A show drone's service hatch is held shut by this one screw, which crews undo outdoors with a flat screwdriver. Measured from the seat of its head, it passes 3.1 mm of plastic through a 3.2 mm hole and enters an M3 x 0.5 brass insert that runs from 3.1 to 7.1 mm, with 1.5 mm of free depth below; the seat is a disc 6.4 mm across. It sees dew, rain and the rotors' vibration, only has to hold a foam seal squeezed but mustn't shake loose in flight, and is made 20,000 times a year.

The load is only a squeezed strip of foam, so corrosion and handling decide more than strength. Brass C260 doesn't rust in dew, and it is ductile enough to be cold headed, with the thread rolled afterwards. That wastes far less metal than turning a 6.2 mm head down to a 3 mm shank.

The shank is 7 mm long. After 3.1 mm of plastic, 3.9 mm is left in the 4 mm insert, so nearly all of its thread is used and the end can't bottom.

Nothing would lock a plain thread, and the rotors' vibration could shake the screw out and free the hatch in flight. So a nylon locking patch is fused onto the rolled thread from 4 to 6 mm below the head, where it lies within the insert. The last 1 mm of thread, two turns, stays bare, so the screw starts easily before the patch grips. The patch wears each time the screw is undone, so crews replace a screw that they can turn home with their fingers.

The head is 6.2 mm across, just inside its seat, and spreads the clamp on the plastic. It is 1.6 mm high with a 1 mm round on its upper edge, so it doesn't catch on clothing. The slot is 0.9 mm wide and 0.9 mm deep, which leaves 0.7 mm of head beneath it.

The part in OpenSCAD (millimetres):

```openscad
// Hatch screw.

$fn = 96;

HATCH_HEAD = 6.2;
HATCH_HEAD_HIGH = 1.6;
HATCH_HEAD_ROUND = 1;
HATCH_SHANK = 7;
HATCH_SLOT = [0.9, 0.9];  // width, depth
eps = 0.01;

module head() {
    r = HATCH_HEAD_ROUND;
    rotate_extrude()
        polygon(concat(
            [[0, 0], [HATCH_HEAD / 2, 0]],
            [for (i = [0 : 24])
                let (a = i * 90 / 24)
                [HATCH_HEAD / 2 - r + r * cos(a), HATCH_HEAD_HIGH - r + r * sin(a)]],
            [[0, HATCH_HEAD_HIGH]]
        ));
}

module slot() {
    translate([-(HATCH_HEAD + 1) / 2, -HATCH_SLOT[0] / 2, HATCH_HEAD_HIGH - HATCH_SLOT[1]])
        cube([HATCH_HEAD + 1, HATCH_SLOT[0], HATCH_SLOT[1] + eps]);
}

difference() {
    union() {
        head();
        // M3 x 0.5, with a nylon locking patch from 4 to 6 below the head
        translate([0, 0, -HATCH_SHANK])
            cylinder(r = 1.5, h = HATCH_SHANK + eps);
    }
    slot();
}
```
